When a gripper comes down on its tapes over a plastic tote, it may hang up to 9 mm off to one side; a pin under each corner of its plate has to find a 20 mm hole in the tote's rim and bring the gripper within 1 mm. The plate is 2.28 mm thick, with a 6.6 mm hole on the pin's axis, and lands flat on the rim; hooks beside the pins reach 32 mm below the plate and must not enter the tote before it is centred. The gripper weighs 5 kg and may for a moment rest on one pin, the hall is dusty and dry, no grease may reach the goods, and 2,400 pins are needed a year.

An 18 mm pin in the 20 mm hole leaves 1 mm on each side. To catch the hole from 9 mm away, the tip has to be almost a point: 1.5 mm across, which reaches 10 − 0.75 = 9.25 mm.

The hooks set the length. The pin keeps its full diameter for 40 mm below the plate, so it is already 8 mm into the hole when the hooks come level with the rim. The taper takes another 25 mm. That is 18 degrees from the axis, steep enough to slide off the hole's edge rather than stand on it.

I turn it from acetal bar, which slides dry on a plastic rim and doesn't cut it. An M6 thread, 17 mm deep in the top, takes a stud through the plate, so the pin's whole 18 mm face is drawn up against the sheet.

CAD program (CadQuery, mm):

```python
"""Guide pin. Finds the hole in the tote's corner from 9 aside"""

import cadquery as cq

PITCH = {3: 0.5, 4: 0.7, 5: 0.8, 6: 1, 8: 1.25, 12: 1.75}
TAP_DRILL = {3: 2.5, 4: 3.3, 5: 4.2, 6: 5, 8: 6.8, 12: 10.2}


def half_section(*points):
    """The (radius, z) outline of a turned piece."""
    return cq.Workplane("XZ").polyline(points).close()


def tapped_blind(body, size, depth):
    body = body.faces(">Z").workplane(origin=(0, 0, 0)).hole(size, depth)
    return (
        body.faces(">Z")
        .workplane(origin=(0, 0, 0))
        .hole(TAP_DRILL[size], depth + 3 * PITCH[size])
    )


pin = half_section((0, 0), (0, -65), (0.75, -65), (9, -40), (9, 0)).revolve(
    360, (0, 0, 0), (0, 1, 0)
)
pin = tapped_blind(pin, 6, 17)

result = pin
```
